A steel cabinet door of 2 kg turns on two bought pivots, one below and one above its 135 mm high opening. Each pivot has an M6 thread 6 mm long and needs a lug fixed inside the cabinet. Measured from the pivot's axis, the back of the 1.9 mm front panel is 10.6 mm forward and the inside of the side panel 49.1 mm sideways. Between the opening's upper edge and a frame rail above it there are 8.9 mm. A hand pressing 50 N on the door's free edge, 628 mm from the axis, pulls each lug sideways with about 280 N. Yearly need: 80.

Two panels meet near the pivot, and the lug uses both. It is a flat piece of S235, 63.1 x 22.6 mm, whose front edge touches the front panel and whose end touches the side panel. Welded to both, it is held in two directions, and 280 N is a light load.

The plate is 6.35 mm thick. This takes the pivot's full 6 mm of thread and stays within the 8.9 mm under the rail. Beyond the axis the plate runs on 14 mm sideways and 12 mm to the rear, which leaves sound metal round the M6 hole. The thread goes right through, so one laser-cut piece serves above and below the door.

The part in FreeCAD (millimetres):

```python
"""Upper door lug."""

import FreeCAD as App
import Part
from FreeCAD import Vector

WIDTH = 700
OVERHANG = 150
SHEET = 1.9
INSIDE_X = WIDTH / 2 - SHEET
DOORS = {"upper": (664, 603, 738, -OVERHANG, -293), "lower": (616, 154, 497, 0, -271)}
DOOR_GAP = 3
PIVOT_IN, PIVOT_BACK = 30, 12.5  # concealed pivots
LUG_T, LUG_REACH = 6.35, (14, 12)

PIVOT_X = {name: width / 2 - DOOR_GAP - PIVOT_IN for name, (width, *_) in DOORS.items()}
reach = INSIDE_X - PIVOT_X["upper"]

lug = Part.makeBox(
    LUG_REACH[0] + reach,
    LUG_REACH[1] + PIVOT_BACK - SHEET,
    LUG_T,
    Vector(-LUG_REACH[0], SHEET - PIVOT_BACK, -LUG_T / 2),
)
hole = Part.makeCylinder(6 / 2, LUG_T, Vector(0, 0, -LUG_T / 2))

result = lug.cut(hole)
Part.show(result)
```
